Fifteen crimp contacts of a motor's cable connector have to be held and insulated from each other at 325 V. Depths run back from the connector's mouth, with x across and y up from its axis. The metal barrel around the part has a 19.5 mm bore and ends at 23.3 mm. Behind it the connector's hood has a 21.25 mm recess down to 25.8 mm, then three keyways 3.2 mm wide, at the top and both sides, which reach 10 mm from the axis and back to 28.4 mm. The earth contact is on the axis, and four power contacts are at radius 6.35 mm, at 195, 245, 295 and 345 degrees. These five have 2.6 mm bodies. Four 1.6 mm signal bodies stand at radius 7.1 mm, at 30, 52, 128 and 150 degrees, and six 0.9 mm data bodies on a 3.5 mm circle centred at y = 5.2 mm. Every contact latches between a barb at 7.35 mm and a collar at 10.5 mm. The plug needs a 4.7 mm round space about each power pin, shielded from 4.4 mm ahead of the mouth. Plan for 20,000 a year.

PA6 V0 insulates, resists flame and is tough enough for contacts to snap in, so I mould the part in it.

A 3 mm web from 7.5 to 10.5 mm carries all the contacts between barb and collar. The holes are 0.1 mm over the bodies. The web is the only place with fine holes, which keeps the core pins short there.

Four tubes run forward from the web to 4.4 mm ahead of the mouth, joined in one crescent so that thin walls support each other. Their bores are 4.8 mm at the front and have 0.2 degrees of draft, on polished cores. That keeps the plug's 4.7 mm space down to the web and leaves 0.57 mm between tubes; with the crescent's 0.7 degrees, a 4.7 mm bore would narrow to 4.4 mm at the web. Behind the web, the same crescent continues for 7 mm round the power crimps, with at least 1.7 mm of plastic between neighbours.

The skirt grows from 18.95 mm at the mouth to 19.4 mm at the collar, which gives draft and centres it in the barrel. The collar, 21 mm across and 2.4 mm thick, is trapped by the barrel's end. Three keys 3 mm wide behind it fix the angle.

The model, in OpenSCAD:

```openscad
// Insert. z = 0 is the barrel's mouth.

$fn = 96;
eps = 0.01;

SOCKET_D = 22;
SOCKET_PITCH = 0.75;
SOCKET_L = 9.5;
KEY_W = 3;  // three keys set the insert in the hood
KEY_L = 2.4;
KEY_R = 9.9;
SOCKET_CORE = SOCKET_D - SOCKET_PITCH;
BARREL_L = 16.3;
BARREL_BORE = 19.5;
TUBES_OUT = 4.4;
TUBE_CIRCLE = 6.35;
TUBE_ANGLES = [195, 245, 295, 345];
TUBE_D = 4.8;  // at the front
TUBE_WALL = 0.65;
INSERT_FLOOR = 7.5;
INSERT_WEB = 3;
INSERT_COLLAR = 2.4;
POWER_PIN = [2, 2.6];  // tip and body
SIGNAL_PIN = [1, 1.6];
DATA_PIN = [0.6, 0.9];
DATA_Y = 5.2;  // middle of the ring of data pins
PLAY = 0.1;
CRIMP_L = 5.5;
CHAMBER_D = 3.6;
BARREL_END = BARREL_L + SOCKET_L - INSERT_COLLAR - PLAY;
INSERT_BACK = INSERT_FLOOR + INSERT_WEB;
DRAFT = 0.7;
BORE_DRAFT = 0.2;  // polished cores; keeps the tubes 4.7 wide at the web

function polar(r, angle) = [r * cos(angle), r * sin(angle)];

POWER_PLACES = [for (a = TUBE_ANGLES) polar(TUBE_CIRCLE, a)];
SIGNAL_PLACES = [for (a = [30, 52, 128, 150]) polar(7.1, a)];
DATA_PLACES = [for (k = [0:5]) polar(1.75, 60 * k) + [0, DATA_Y]];

d = BARREL_BORE - PLAY;
tube = TUBE_D / 2 + TUBE_WALL + 0.12;
chamber = CRIMP_L + 1.5;

// Behind the insert's collar, at the top and both sides.
module insert_keys() {
    for (a = [0, 90, 180])
        rotate(a)
            translate([KEY_R - 1.2, -KEY_W / 2, BARREL_END + INSERT_COLLAR - eps])
                cube([1.2, KEY_W, KEY_L + eps]);
}

// A crescent around the power pins, whose walls lean in towards its top.
module crescent(height) {
    inner = TUBE_CIRCLE - tube;
    outer = TUBE_CIRCLE + tube;
    slope = tan(DRAFT);
    lean = height * slope;
    first = TUBE_ANGLES[0];
    end = TUBE_ANGLES[3];

    difference() {
        intersection() {
            cylinder(h = height, r1 = outer, r2 = outer - lean);
            union() {
                translate([0, 0, -eps])
                    linear_extrude(height + 2 * eps)
                        polygon([[0, 0], polar(2 * outer, first),
                                 polar(2 * outer, (first + end) / 2), polar(2 * outer, end)]);
                // round noses at both ends
                for (a = [first, end])
                    rotate(a)
                        hull()
                            for (x = [TUBE_CIRCLE, 2 * TUBE_CIRCLE])
                                translate([x, 0, 0])
                                    cylinder(h = height, r1 = tube, r2 = tube - lean);
            }
        }
        translate([0, 0, -eps])
            cylinder(h = height + 2 * eps, r1 = inner - eps * slope, r2 = inner + lean + eps * slope);
    }
}

module pin_holes(places, body) {
    for (p = places)
        translate([p[0], p[1], -TUBES_OUT - 1])
            cylinder(h = TUBES_OUT + BARREL_END + INSERT_COLLAR + KEY_L + 2, d = body + PLAY);
}

difference() {
    union() {
        rotate_extrude()
            polygon([
                [0, INSERT_FLOOR],
                [(d - 1.95) / 2, INSERT_FLOOR],
                [(d - 1.75) / 2, 0.2],
                [(d - 0.45) / 2, 0.2],
                [d / 2, BARREL_END],
                [(SOCKET_CORE - 0.3) / 2, BARREL_END],
                [(SOCKET_CORE - 0.2) / 2, BARREL_END + INSERT_COLLAR],
                [(d - 2.4) / 2, BARREL_END + INSERT_COLLAR],
                [(d - 2.8) / 2, INSERT_BACK],
                [0, INSERT_BACK]
            ]);
        insert_keys();
        translate([0, 0, INSERT_FLOOR])
            mirror([0, 0, 1])
                crescent(INSERT_FLOOR + TUBES_OUT);
        // walls between the power crimps
        translate([0, 0, INSERT_BACK])
            crescent(chamber);
    }

    for (p = POWER_PLACES) {
        translate([p[0], p[1], -TUBES_OUT - eps])
            cylinder(h = INSERT_FLOOR + TUBES_OUT + eps,
                     r1 = TUBE_D / 2 + eps * tan(BORE_DRAFT),
                     r2 = TUBE_D / 2 - (INSERT_FLOOR + TUBES_OUT) * tan(BORE_DRAFT));
        translate([p[0], p[1], INSERT_BACK])
            cylinder(h = chamber + eps, r1 = CHAMBER_D / 2 - 0.1, r2 = CHAMBER_D / 2 + eps * 0.1 / chamber);
    }

    pin_holes(concat([[0, 0]], POWER_PLACES), POWER_PIN[1]);
    pin_holes(SIGNAL_PLACES, SIGNAL_PIN[1]);
    pin_holes(DATA_PLACES, DATA_PIN[1]);
}
```
